A robot floor cleaner has its suction fan in a volute that opens downward. This part closes the volute and carries the fan motor. Datum: robot's middle, y rearward, z above ground.
- Chassis underside at z 15, floor 2.4 thick. A slot at x ±8.3, y −5.1 to 0.2 can take the front end.
- Two 2.9 mm screws at (±35.3, 91).
- Volute: radius 41 about (3, 44.5). Its exhaust duct, x ±17, runs back past y 97, where the next cover begins.
- Motor axis at (0, 42.5), flange underside at z 14, three 2.2 mm screws on radius 18.5 at 30°, 150° and 270°.
- Some exhaust leaves downward here; fingers must stay out.
- Stay above z 5. Grounded on a door sill, the part may carry the whole machine with a full bin, 20 N.
- 100,000 a year.

The part has to seal a volute, hold a motor and slide over sills. One ABS injection moulding with 1.8 mm walls can do all three.

A flat edge meets the chassis outside the volute and closes it, and a rib does the same round the tongue's slot. Inside this edge the cover bulges down to z 7, which makes room for the motor's three bosses. They rise to z 14 and have pilot holes for the 2.2 mm screws. The bulge slopes up toward the front at about 36°, so that a sill lower than 12.5 mm lifts the machine instead of stopping it.

A tongue 16 mm wide passes through the chassis slot and hooks over the floor. Two screws at the rear are then enough, and a collar surrounds each head. The hook needs a long slot to go in, though, so 3.4 mm by 16.6 mm stays open behind the tongue, and exhaust would blow through it from the hollow bulge into the body. A rib, 1.2 mm thick at its foot, therefore runs round the slot, from the bulge's floor up to the chassis at z 15: across at y 1 to 2.2, and on both sides at x 9 to 10.2 forward to the front edge. Under the duct, rows of slots 1.6 mm wide let air out and keep fingers away from the fan.

The model, in CadQuery:

```python
"""Belly cover."""

from math import cos, radians, sin, sqrt, tan
import cadquery as cq


def pair(x, y):
    return [(x, y), (-x, y)]


def step(start, length, angle):
    return (start[0] + length * cos(radians(angle)), start[1] + length * sin(radians(angle)))


WALL = 2.4  # chassis floor
DRAFT = 0.6  # of bores
FLOOR = 15  # ground clearance
INSIDE = FLOOR + WALL
BIG_CLEAR = 3.3
SMALL_PILOT = 1.75
SMALL_BOSS = 4.4
FAN_Y = 42.5
DUCT_HALF = 17
FAN_SEAT = 14
FAN_SCREWS = [step((0, FAN_Y), 18.5, a) for a in (30, 150, 270)]
BELLY_R, BELLY_FRONT, BELLY_REAR, BELLY_HALF, BELLY_FOOT, BELLY_WALL = 55, -5, 97, 40.5, 7, 1.8
BELLY_SCREWS = pair(35.3, 91)


def symmetric(*half):
    """An outline from its half on +x."""
    return [*half, *((-x, y) for x, y in reversed(half) if x)]


def across(section, x0, x1):
    """Extrudes a (y, z) section along x."""
    return cq.Workplane("YZ", origin=(x0, 0, 0)).polyline(section).close().extrude(x1 - x0)


def lowered(body, z):
    """Turns a body that rises from z = 0 into one that hangs down from z."""
    return body.mirror("XY").translate((0, 0, z))


def turned(*profile, places):
    """Revolves an (r, z) profile about upright axes."""
    solid = cq.Workplane("XZ").polyline(profile).close().revolve(360, (0, 0, 0), (0, 1, 0)).val()
    return cq.Workplane("XY").pushPoints(places).eachpoint(lambda place: solid.moved(place))


def posts(places, d, root, tip, draft=0.6):
    """Round bosses or cores that measure d at their tip."""
    return turned((0, root), (d / 2 + abs(tip - root) * tan(radians(draft)), root), (d / 2, tip), (0, tip), places=places)


def pilots(places, d, mouth, bottom, draft=0):
    """Holes with a lead-in, for screws, pins and pegs; a drafted one measures d halfway down."""
    lead, taper = 0.3 if bottom > mouth else -0.3, abs(bottom - mouth) / 2 * tan(radians(draft))
    return turned((0, mouth), (d / 2 + taper + 0.3, mouth), (d / 2 + taper, mouth + lead), (d / 2 - taper, bottom), (0, bottom), places=places)


def belly_plan(t):
    """A disc with a flat rear and a flatter arc at the front, moved in by t."""
    r, front, rear = BELLY_R - t, BELLY_FRONT + t, BELLY_REAR - 20
    front_r = (40**2 + 7**2) / (2 * 7)  # the front arc rises by 7 at x = 40
    front_y = front + front_r
    corner_y = (FAN_Y + front_y) / 2 - (front_r**2 - r**2) / (2 * (front_y - FAN_Y))
    corner_x = sqrt(r**2 - (corner_y - FAN_Y) ** 2)
    rear_x = sqrt(r**2 - (rear - FAN_Y) ** 2)
    return (
        cq.Workplane("XY")
        .moveTo(corner_x, corner_y)
        .threePointArc((r, FAN_Y), (rear_x, rear))
        .lineTo(-rear_x, rear)
        .threePointArc((-r, FAN_Y), (-corner_x, corner_y))
        .threePointArc((0, front), (corner_x, corner_y))
        .close()
    )


def belly_form(t):
    """The faceted dome and the grille's block, moved in by t."""
    top = FLOOR - BELLY_WALL + (3 if t else 0.5)
    form = across(
        [(BELLY_FRONT + t, top), (BELLY_FRONT + t, 12.5 + 0.5 * t), (2.5 + 0.3 * t, BELLY_FOOT + t), (BELLY_REAR, BELLY_FOOT + t), (BELLY_REAR, top)],
        -60,
        60,
    )
    ramp = ((71.4, BELLY_FOOT - 1 + t), (83, FLOOR - BELLY_WALL + t), (83, top))  # the rear ramp is a chevron: its tip's y, and z
    chevrons = [
        cq.Wire.makePolygon([cq.Vector(px, y - 0.3 * t + py, z) for px, py in symmetric((0, 0), (70, -25), (70, -100))], close=True)
        for y, z in ramp
    ]
    flanks = symmetric((33, BELLY_FOOT - 0.01 + t), (60, 13.5 + t), (60, 20))
    y0, y1 = 55, BELLY_REAR - 1.5 - t
    grille = (
        cq.Workplane("XY", origin=(0, (y0 + y1) / 2, 0))
        .placeSketch(cq.Sketch().rect(2 * (DUCT_HALF + 0.5 - t), y1 - y0).vertices().fillet(3.5 - t))
        .extrude(top - (BELLY_FOOT + 1.5 + t), taper=3)
    )
    return (
        form.intersect(cq.Workplane(obj=cq.Solid.makeLoft(chevrons, True)))
        .intersect(cq.Workplane("XZ", origin=(0, 100, 0)).polyline(flanks).close().extrude(120))
        .intersect(lowered(belly_plan(t + 0.2).extrude(top - (BELLY_FOOT - 1), taper=3), top))
        .union(lowered(grille, top))
    )


rear_flange = (
    cq.Workplane("XY")
    .box(2 * BELLY_HALF, BELLY_REAR - 60, BELLY_WALL, centered=(True, False, False))
    .edges("|Z")
    .fillet(1)
    .translate((0, 60, 0))
)
cover = belly_plan(0).extrude(BELLY_WALL).union(rear_flange).translate((0, 0, FLOOR - BELLY_WALL))
cover = cover.union(belly_form(0)).cut(belly_form(BELLY_WALL))

foot = cq.Workplane("XY", origin=(0, 0, BELLY_FOOT))
for column in range(4):  # the grille's first row follows the chevron
    x = 4.6 + 3.2 * column
    y0, y1 = 70.5 - 0.9 * column, 71.3
    holes = [place for row in range(6) for place in pair(x, 73.8 + 3.7 * row)]
    cover = cover.cut(foot.pushPoints(holes).rect(1.6, 2.4).extrude(FLOOR - BELLY_FOOT))
    cover = cover.cut(foot.pushPoints(pair(x, (y0 + y1) / 2)).rect(1.6, y1 - y0).extrude(FLOOR - BELLY_FOOT))

cover = cover.cut(foot.pushPoints([(0, FAN_Y)]).circle(4.4).circle(3.7).extrude(0.3))
cover = cover.union(
    turned((3.1, FLOOR - BELLY_WALL), (4.4, FLOOR - BELLY_WALL), (4.2, FLOOR - 4), (3.2, FLOOR - 4), places=BELLY_SCREWS)
)
cover = cover.cut(foot.pushPoints(BELLY_SCREWS).circle(BIG_CLEAR / 2).extrude(FLOOR - BELLY_FOOT))

# Fan motor's bosses, and the tongue that hooks over the floor
cover = cover.union(posts(FAN_SCREWS, SMALL_BOSS + 0.2, BELLY_FOOT + 1, FAN_SEAT))
cover = cover.cut(pilots(FAN_SCREWS, SMALL_PILOT, FAN_SEAT, BELLY_FOOT + 1.4, DRAFT))
y = BELLY_FRONT
tongue = [
    (y, FLOOR - 0.5),
    (y + 1.8, FLOOR - 0.5),
    (y + 1.7, INSIDE + 1.7),
    (y - 2.8, INSIDE + 1.7),
    (y - 2.8, INSIDE + 0.6),
    (y - 1.8, INSIDE + 0.05),
    (y, INSIDE + 0.05),
]
cover = cover.union(across(tongue, -8, 8))

# A rib round the tongue's slot keeps the exhaust out of the body
rib = (
    cq.Workplane("XY", origin=(0, 0, BELLY_FOOT + 2))
    .polyline(symmetric((9, y + 6), (9, y + 1), (10.2, y + 1), (10.2, y + 7.2)))
    .close()
    .extrude(FLOOR - (BELLY_FOOT + 2), taper=0.6)
)
cover = cover.union(rib.intersect(belly_form(BELLY_WALL / 2)))

result = cover
```
